This gear turns a robot's spray turret and carries it. Datum: pan axis at the slewing ring's top face, z up.

- Below: the ring's turning inner part, 55 mm bore, eight M5 threads on a 65 mm circle. Its fixed outer part, from 85.5 to 120 mm, also ends at z = 0.
- Beside: a steel pinion, module 1.5, 17 teeth, 20° pressure angle, axis at 89.25 mm, teeth from z = 1 to 11.
- Above: the turret's yoke sits at z = 15, with four M5 screws on a 118 mm circle and the ring's eight screws passing through.
- A 42 mm slip-ring rotor passes up the middle.
- An M5 screw head under the gear, 70 mm from the axis, works the end stops and home sensor.
- Peak torque 25 N m; damp, greased.
- 60 a year.

The pinion and its centre distance leave one answer: 102 teeth, a 6:1 step. At 25 N m the tooth force is 25/0.0765 = 327 N. On a 10 mm face with module 1.5 that bends the teeth with about 48 MPa, so aluminium 6061-T6 is enough and keeps the turret light. Grease protects the flanks against the steel pinion.

The blank is turned, then hobbed. A 3 mm spigot of 54.94 mm centres it in the ring. A 78 mm boss, 1 mm high, stands on the inner ring only and lifts the teeth clear of the fixed one.

Above the teeth is a 132 mm table, so the yoke is held far out on the 118 mm circle and not only at the ring's small one. The ring's screws pass through yoke and gear together. The 46 mm bore leaves 2 mm round the rotor.

CAD program (CadQuery, mm):

```python
"""Pan gear."""

import math
import cadquery as cq

CLEAR = {3: 3.4, 4: 4.5, 5: 5.5, 6: 6.6, 8: 9, 10: 10.5}  # clearance holes
SLEW_D = 55
SLEW_PCD = (65, 105)
MODULE = 1.5
GEAR_TEETH = 102
BACKLASH = 0.12
TOOTH_W = 10
GEAR_BOSS, GEAR_TABLE, GEAR_RISE, TABLE_PCD = 78, 132, 15, 118  # its boss stands on the ring, and the yoke on its table
STOP_R = 70
CABLE_BORE = 46


def sin(angle):
    return math.sin(math.radians(angle))


def cos(angle):
    return math.cos(math.radians(angle))


def polar(r, angle):
    return r * cos(angle), r * sin(angle)


TABLE_SCREWS = [polar(TABLE_PCD / 2, a) for a in range(45, 360, 90)]
GEAR_BLANK = [(CABLE_BORE, -3), (SLEW_D - 0.06, -3), (SLEW_D - 0.06, 0), (GEAR_BOSS, 0), (GEAR_BOSS, 1), (MODULE * (GEAR_TEETH + 2), 1), (MODULE * (GEAR_TEETH + 2), 1 + TOOTH_W),
              (GEAR_TABLE, 1 + TOOTH_W), (GEAR_TABLE, GEAR_RISE), (CABLE_BORE, GEAR_RISE)]


def tooth_gaps(teeth, low):
    """The space around involute spur teeth of 20 degrees, with one tooth on +x."""
    pitch = MODULE * teeth / 2
    base, tip, root = pitch * cos(20), pitch + MODULE, pitch - 1.25 * MODULE

    def involute(r):
        return math.degrees(math.tan(math.acos(base / r)) - math.acos(base / r))

    def point(r, side, k):
        half = 90 / teeth - math.degrees(BACKLASH / 2 / pitch) + involute(pitch) - involute(r)
        return polar(r, 360 * k / teeth + side * half)

    middle = (root + tip) / 2
    gaps = cq.Workplane("XY", origin=(0, 0, low)).circle(pitch + 2 * MODULE).moveTo(*point(root, -1, 0))
    for k in range(teeth):
        gaps = (
            gaps.threePointArc(point(middle, -1, k), point(tip, -1, k))
            .threePointArc(point(tip, 0, k), point(tip, 1, k))
            .threePointArc(point(middle, 1, k), point(root, 1, k))
            .threePointArc(polar(root, 360 * (k + 0.5) / teeth), point(root, -1, k + 1))
        )
    return gaps.close().extrude(TOOTH_W)


def make_pan_gear():
    gear = (
        cq.Workplane("XZ")
        .polyline([(d / 2, z) for d, z in GEAR_BLANK])
        .close()
        .revolve(360, (0, 0, 0), (0, 1, 0))
    )
    gear = gear.faces("<Z or >Z").edges(cq.selectors.RadiusNthSelector(0)).chamfer(1)
    gear = gear.faces("<Z").edges(cq.selectors.RadiusNthSelector(-1)).chamfer(0.5)
    gear = gear.faces(">Z").edges(cq.selectors.RadiusNthSelector(-1)).chamfer(0.5)
    gear = gear.cut(tooth_gaps(GEAR_TEETH, 1))
    gear = (
        gear.faces(">Z")
        .workplane(origin=(0, 0, GEAR_RISE))
        .polarArray(SLEW_PCD[0] / 2, 22.5, 360, 8)
        .hole(CLEAR[5])
    )
    return (
        gear.faces(">Z")
        .workplane(origin=(0, 0, GEAR_RISE))
        .pushPoints([(0, STOP_R), *TABLE_SCREWS])
        .hole(5)
    )


result = make_pan_gear()
```
